For fine placing, a glazing robot shifts its pane sideways on a carriage that slides along two 30 mm bars. Two of these lugs carry the carriage, one near each end.

Put the datum midway between the bars, which lie 85 mm above and below it. Forward of the bars, at 45 mm, is the back of the steel carriage plate that each lug supports for good. Behind them, at 42 mm, is a fixed wall. Each bar runs in a flanged plain bush, 34 mm outside and 16 mm long including its 2 mm flange, pressed in from the lug's outer side. A cylinder rod ends at the datum in an M12 thread 18 mm long and pulls one lug with up to 10.2 kN or pushes it with up to 16.9 kN.

A 600 kg pane loads each bush with about 6.5 kN. Rain and grit reach the bars. Volume: 300 lugs a year.

Both bushes of a lug must stay in line with those of its partner, or the carriage jams. So the lug is one stiff plate of 19 mm S355, laser-cut and welded to the carriage plate along its whole 234 mm front edge. The 34 mm seats are jig-drilled and honed in line with the other lug after welding.

The thickness follows from two things. It holds the bush's 14 mm body with room to spare, and it takes all 18 mm of the rod's M12 thread, so the rod needs no nut. Both lugs get that thread, which keeps them alike.

Behind the bars the plate reaches 32 mm. That leaves 15 mm of steel round each seat and 10 mm to the wall. The rear corners are rounded to 30 mm. At 6.5 kN a bush sees about 14 MPa.

The model, in CadQuery:

```python
"""Carriage lug."""

import cadquery as cq

T19 = 19.05
SMALL_BUSH_OUTSIDE = 34
BAR_AT = 205
BAR_HALF = 85
CARRIAGE_AT = 250

lug = (
    cq.Workplane("XY")
    .box(32 + CARRIAGE_AT - BAR_AT, 2 * (BAR_HALF + 32), T19, centered=(False, True, False))
    .translate((-32, 0, 0))
    .edges("|Z and <X")
    .fillet(30)
    .faces(">Z")
    .workplane(origin=(0, 0, 0))
    .pushPoints([(0, BAR_HALF), (0, -BAR_HALF)])
    .hole(SMALL_BUSH_OUTSIDE)
    .faces(">Z")
    .workplane(origin=(0, 0, 0))
    .hole(12)
)

result = lug
```
